The hot-air tool of a roofing machine turns and slides on a fixed 20 mm shaft, and this hand lever locks it there. Measure from the shaft's centre, y toward the fan's axis and z along its air flow. The lever swings on a 5 mm pin at y 16, z -23, in a slot 8.4 mm wide. It must engage shaft pockets that face direction (-0.59, -0.81): 11.4 mm long along the shaft, 8 mm wide, with 1.7 mm corner radii and a floor 7 mm from the centre. A coil spring, 9.5 mm inside and 11.5 mm outside, pushes it home from y 32, z -8 along -z, and has 17 mm of length when fitted. The fan housing's back face, at z -12, can limit the lift. Knocks put 10 N m on the tool about the shaft. The place is hot, dirty and outdoors; 300 a year.

Ten newton metres on a shaft this small means about 1.2 kN at the tooth, some 8.5 mm from the centre. The tooth must not be pushed out by that force. Its flanks lie almost square to the line from tooth to pin, but their taper of 4.5 degrees a side makes the push miss the pin's centre by 1.7 to 2.5 mm, on the side that lifts the tooth. That is 2 to 3 N m, far more than the spring can hold, so friction on the flank must do it. A coefficient of 0.09 is enough; dry stainless steel has several times that, but grease can come close to it, so tooth and pockets must stay free of grease.

The tooth tapers from 7.4 to 6.7 mm, which helps it find the 8 mm pocket and accepts a little play. Bending at its root is about 50 MPa. I cut the lever from 7.94 mm stainless 304 plate: it fits the 8.4 mm slot, and its square edges clear the pocket's corner radii.

A small peg centres the spring. After 10 degrees of lift a nose meets the fan housing; by then the tip has moved about 4.6 mm, where 2.9 mm frees it. A curved tail serves as the finger grip. The outline is laser cut, and only the 5.03 mm pivot hole is reamed.

CAD program (OpenSCAD, mm):

```openscad
// Locking lever. Its tapered tooth lies in a pocket of the cross shaft, whose push passes close to the pin's centre; lifted, its nose meets the fan housing.

$fn = 96;

PLATE = 7.94;

PITCH_DOWN = 36;
POCKET = [11.4, 8];
POCKET_R = 7;
FAN_Z = [-12, 22];
LATCH_PIN = [16, -23];
LATCH_LIFT = 10;
SPRING_Y = 32;
SPRING_Z = [-25, -8];

function turned(y, z, angle) =
    [y * cos(angle) - z * sin(angle), y * sin(angle) + z * cos(angle)];

// A place forward from the shaft's centre, the way the pocket faces, and up, square to that, as [y, z].
function leaning(forward, up) = turned(forward, up, -90 - PITCH_DOWN);

LEVER_BORE = 5.03;

seat = SPRING_Z[0];
nose = LATCH_PIN + turned(22 - LATCH_PIN[0], FAN_Z[0] - 0.1 - LATCH_PIN[1], -LATCH_LIFT);
root = POCKET[1] / 2 - 0.3;
tip = POCKET[1] / 2 - 0.65;
tooth = [
    leaning(11.5, root),
    leaning(POCKET_R + 0.1, tip),
    leaning(POCKET_R + 0.1, -tip),
    leaning(11.5, -root),
    concat(leaning(24, -root), [3]),
];

// corners [y, z] or [y, z, radius]
corners = concat(tooth, [
    [8, -35, 8],
    [36, -33, 14],
    [44, -44, 20],
    [46, -56, 1.5],
    [51, -55, 1.5],
    [50.5, -40, 20],
    [40, seat, 1],
    [SPRING_Y + 2, seat],
    [SPRING_Y + 2, seat + 4],
    [SPRING_Y - 2, seat + 4],
    [SPRING_Y - 2, seat],
    [25, seat],
    nose,
    [19, nose[1] - 1],
    [10, -17, 4],
]);

function point(c) = [c[0], c[1]];
function unit(v) = v / norm(v);

// Points of the arc of radius r that rounds corner p between its neighbours a and b.
function arc(a, p, b, r) =
    let (
        u = unit(a - p),
        v = unit(b - p),
        half = acos(u * v) / 2,
        centre = p + unit(u + v) * r / sin(half),
        start = p + u * r / tan(half) - centre,
        from = atan2(start[1], start[0]),
        sweep = (180 - 2 * half) * sign(cross(-u, v)),
        steps = max(4, ceil($fn * abs(sweep) / 360))
    )
    [for (i = [0 : steps]) centre + r * [cos(from + sweep * i / steps), sin(from + sweep * i / steps)]];

function rounded(corners) =
    let (n = len(corners))
    [
        for (i = [0 : n - 1])
            let (c = corners[i], p = point(c))
            each len(c) == 3
                ? arc(point(corners[(i + n - 1) % n]), p, point(corners[(i + 1) % n]), c[2])
                : [p]
    ];

module profile() {
    polygon(rounded(corners));
}

module lever() {
    rotate([90, 0, 90])
        linear_extrude(height = PLATE, center = true)
            difference() {
                profile();
                translate(LATCH_PIN)
                    circle(d = LEVER_BORE);
            }
}

lever();
```
